- Carries clean, dry reference gas from a welded pressure capsule, held at 45 °C, to a fitting outside the instrument's box.
- Datum: the stop at the bottom of the capsule's socket. The socket is 12.74 mm in bore and 7.5 mm deep; its weld lip is about 1 mm thick, in nickel alloy 625. The passage behind the stop is 11 mm.
- An O-ring, 12.5 x 2 mm in a 16 mm groove, guides the tube 93 mm from the datum. The tube slides and tilts in it.
- The box's outer face is 96.7 mm from the datum. Beyond it a 12.7 mm compression fitting needs 25 mm of plain tube.
- Everything must end within 140 mm of the datum.
- Vacuum to 310 kPa absolute; helium leak below 1e-9 mbar l/s.
- 1,000 a year.

The fitting fixes the outside at 12.7 mm, and the weld asks for the capsule's own metal, so the tube is nickel alloy 625. It is sawn from drawn 14 x 1.5 mm tube and turned down outside, which leaves the drawn 11 mm bore in line with the capsule's passage.

The wall is then 0.85 mm. That is close to the socket's 1 mm lip, so both melt together, and it carries little heat out of the warm capsule. Pressure hardly loads it: 0.31 x 11 / (2 x 0.85) = 2.0 MPa.

The length is 127.95 mm, which leaves 31.3 mm free outside the box. The outside stays plain from end to end because the O-ring slides on it; in its groove the 2 mm cord is squeezed to 1.65 mm. The inner end has a 0.3 mm chamfer outside, to enter the socket. At the outer end, which goes through the O-ring, that would be too small: in the groove the ring's bore stands at 16 - 2 x 2 = 12.0 mm, while the tube's end would be 12.7 - 2 x 0.3 = 12.1 mm, so its edge could cut the rubber. The outer end therefore has a lead 0.5 mm deep and 1.5 mm long, with its edges smoothed; the end is then 11.7 mm, and 29.8 mm of plain tube remain for the fitting.

The model, in build123d:

```python
"""Reference tube."""

from build123d import *

TUBE_D, TUBE_WALL, TUBE_LEAD = 12.7, 0.85, 0.3  # 1/2 in tube end for a compression fitting or quick coupling
RING_LEAD, RING_LEAD_L = 0.5, 1.5  # depth and length of the outer end's lead into the O-ring; its edges are smoothed
TUBE_BORE = TUBE_D - 2 * TUBE_WALL
REFERENCE_TIP = 107.5
FOIL_T = 0.15
TUBE_STOP = 0.5
SHOULDER = 3
DISC_T = 4
THRUST_T = 1
WAVE_T = 0.6
WAVE_H = 2.2
WAVES = 3  # nested wave springs inside the capsule
DISC_Z = FOIL_T + SHOULDER
THRUST_Z = DISC_Z + DISC_T
COVER_Z = THRUST_Z + THRUST_T + WAVE_H + (WAVES - 1) * WAVE_T
FOIL_X = -32.5
REFERENCE_L = REFERENCE_TIP - FOIL_X - COVER_Z - TUBE_STOP


def turned(*profile):
    """Body of revolution from its (diameter, z) corners."""
    with BuildPart() as body:
        with BuildSketch(Plane.XZ):
            Polygon(*[(d / 2, z) for d, z in profile], align=None)
        revolve(axis=Axis.Z)
    return body.part


length = REFERENCE_L

with BuildPart() as tube:
    add(turned((TUBE_BORE, 0), (TUBE_D - 2 * TUBE_LEAD, 0), (TUBE_D, TUBE_LEAD),
               (TUBE_D, length - RING_LEAD_L), (TUBE_D - 2 * RING_LEAD, length), (TUBE_BORE, length)))

result = tube.part
```
